For 400 robots a year, design what closes the waist of a forearm tube, so that nothing catches on the ring of screws inside. The tube is 221 mm long, with a flange of 186 mm diameter and 16 mm width at each end, and it rolls with the forearm next to parts that stand still. Measured along the tube from its rear end, each side offers M4 threads at 8, 76, 145 and 213 mm on its middle line, and at 8 and 213 mm at 72° to either side. All are flush with the 186 mm diameter. It comes off for access to the screws, with the wrist in place. It carries no load beyond a knock, and each gram rides at the end of the arm.

The wrist stays on, so a closed sleeve won't do. Two equal half shells come off sideways. Each is cut flat by laser with its eight holes, then rolled to the flanges' 93 mm radius.

I use 1.5 mm 5052-H32 sheet, which is light and takes the roll without cracking. The middle line's two inner screws hold it against the tube's bosses, so a knock doesn't dent a free span of 189 mm.

Each shell covers 179°, which leaves seams of about 1.6 mm for rolling error. Its length is 220 mm, half a millimetre short at each end, so it can't rub on its neighbours. The holes are 5 mm for M4 screws, as rolled holes wander a little.

The model, in CadQuery:

```python
"""Forearm shell."""

import math
import cadquery as cq


def polar(radius, angle, about=(0, 0)):
    return about[0] + radius * math.cos(math.radians(angle)), about[1] + radius * math.sin(math.radians(angle))


SPOOL_LENGTH = 221
SPOOL_D = 186
SHELL_SHEET, SHELL_ARC, SHELL_INSET = 1.5, 179, 8
SHELL_ROW = [SHELL_INSET + k * (SPOOL_LENGTH - 2 * SHELL_INSET) / 3 for k in range(4)]  # along a shell's middle; the inner two stand on bosses of the tube's waist
SHELL_SCREWS = [(angle, z) for angle in (-72, 72) for z in SHELL_ROW[::3]] + [(0, z) for z in SHELL_ROW]


def radial(radius, angle, z):
    return cq.Plane(origin=(*polar(radius, angle), z), xDir=(0, 0, 1), normal=(*polar(1, angle), 0))


shell = (
    cq.Workplane("XZ")
    .moveTo(SPOOL_D / 2, 0.5)
    .rect(SHELL_SHEET, SPOOL_LENGTH - 1, centered=False)
    .revolve(SHELL_ARC, (0, 0), (0, 1))
    .rotate((0, 0, 0), (0, 0, 1), -SHELL_ARC / 2)
)
for angle, z in SHELL_SCREWS:
    shell = shell.cut(cq.Workplane(radial(SPOOL_D / 2 + 3, angle, z)).circle(5 / 2).extrude(-5))

result = shell
```
